A display stand with a round foot gets pushed about by visitors. Small stops, fixed to the shelf by the exhibitor and placed round the foot, should keep it where it was put.

- Four stops go with each stand, 800 a year. The display's plan has them at 6°, 190°, 255° and 323° round the foot.
- The foot is 130 mm across. Its upright edge starts 3.4 mm above the shelf and ends at 9 mm; the underside is at 3 mm.
- Under the foot is a rubber disc 126 mm across, which the stop must not touch.
- The stop must not lift the foot or hide its edge, and should be barely visible.
- It takes a light sideways push, no more than the few newtons at which the stand starts to slide or tip.
- Indoors; no sharp edges on top.

To be barely visible the stop is clear, and resin printing gives a small clear piece without a mould. It prints on its flange.

The flange is 9 mm across and 2 mm thick, which gives 64 mm² to stick to the shelf. It slips under the foot with 1 mm to spare. A 5.8 mm head rises from it to 5 mm, well below the top of the foot's edge.

With its axis 68 mm from the foot's centre, the head stands 0.1 mm from the edge and the flange ends 0.5 mm from the rubber disc. The top is rounded by 1 mm so that nobody scratches a hand. That leaves only about 0.6 mm of upright head against the foot's edge: enough for a light push, but it will not hold the foot down.

The planned places do not keep the stand where it was put: between the stops at 6° and 190° lie 184°, over half the foot, and the stand can be pushed out on that side. So I ask the display's designer to set the four 90° apart, at 6°, 96°, 186° and 276°. With 0.1 mm at each head, the stand then shifts at most 0.1 / cos 45° = 0.14 mm before it meets a stop, whichever way it is pushed. All four keep the same shape.

The part in FreeCAD (millimetres):

```python
"""Foot stop."""

import FreeCAD as App
import Part
from FreeCAD import Vector

STOP_D = 9
STOP_T = 2
STOP_HEAD_D = 5.8
STOP_H = 5

base = Part.makeCylinder(STOP_D / 2, STOP_T)
head = Part.makeCylinder(STOP_HEAD_D / 2, STOP_H - STOP_T, Vector(0, 0, STOP_T))
stop = base.fuse(head).removeSplitter()
top_edges = [e for e in stop.Edges if e.CenterOfMass.z > STOP_H - 0.01]
stop = stop.makeFillet(1, top_edges)

result = stop
Part.show(result)
```
